- A fixed connector panel beside a gantry's base beam, where the moving arm's leads plug in. One per gantry, 100 a year.
- Datum: the beam's side face and underside.
- Beam: anodised, with a T-slot 20 mm up that takes toothed M5 nuts, which cut through to bare metal.
- Bed: 6.35 mm below the beam's underside.
- Connectors, fed through the panel and plugged on both sides: one power and one encoder, thread M16 × 1.5, hexagon 18 mm, plugs 15 mm across; four for switches, thread M8 × 1, hexagon 11 mm, plugs 10 mm across.
- An M4 screw holds the ring terminal of a 2.5 mm² earth wire. The panel must conduct from there to the beam.
- Load: plugs pushed and pulled by hand.

Stock aluminium angle, 88.9 × 50.8 × 6.35 mm, already has the right form: the short leg lies on the beam and the long one stands out as the panel. It only needs sawing to 33 mm, drilling and tapping. The 6.35 mm wall gives the connectors threads of their own, so no lock nuts have to fit behind.

Two M5 screws, 19 mm apart along the slot, stop the bracket turning when a plug is pulled. The first large connector sits 19 mm out, so its plug clears those screws' heads. The second follows 22 mm further, which clears the hexagons. The four small ones stand in a block, 17 mm apart across and 16 mm in height, leaving at least 6 mm between plugs.

The earth thread sits above and between the large connectors. I leave the metal bare, because anodising would insulate both the terminal and the seats of the M5 screws. The lower edge is 3 mm above the beam's underside, clear of the bed.

The part in build123d (millimetres):

```python
"""Arm socket bracket."""

from build123d import *

SIDE_SLOT_Z = (20, 60)
ANGLE_T, ANGLE_FOOT, ANGLE_Z, ANGLE_SCREWS = 6.35, 50.8, (3, 36), (25, 44)
PANEL_D, PANEL_HOLES, PANEL_EARTH = 16, ((19, 15), (41, 15)), (30, 29.5)  # M12 feed-throughs in M16 x 1.5: out from the profile, and up
SMALL_D = 8
SMALL_HOLES = ((61, 27), (78, 27), (61, 11), (78, 11))
ARM_PANEL = (650, 88.9, SMALL_HOLES)
CLEAR = {3: 3.4, 4: 4.5, 5: 5.5, 6: 6.6, 8: 9}


def face_at(origin, normal):
    """A place on a face: z is the outward normal."""
    return Location(Plane(origin, z_dir=normal))


def socket_bracket(leg, small):
    """A piece of angle: its foot lies on the profile at x = 0, the sockets face -y."""
    with BuildPart() as bracket:
        with BuildSketch(Plane.XY.offset(ANGLE_Z[0])):
            Rectangle(leg, ANGLE_T, align=(Align.MAX, Align.MIN))
            Rectangle(ANGLE_T, ANGLE_FOOT, align=(Align.MAX, Align.MIN))
        extrude(amount=ANGLE_Z[1] - ANGLE_Z[0])
        with Locations(*[face_at((0, y, SIDE_SLOT_Z[0]), (1, 0, 0)) for y in ANGLE_SCREWS]):
            Hole(CLEAR[5] / 2, ANGLE_T)
        for d, holes in ((PANEL_D, PANEL_HOLES), (SMALL_D, small), (4, [PANEL_EARTH])):
            for x, z in holes:
                with Locations(face_at((-x, 0, z), (0, -1, 0))):
                    Hole(d / 2, ANGLE_T)
    return bracket.part


result = socket_bracket(*ARM_PANEL[1:])
```
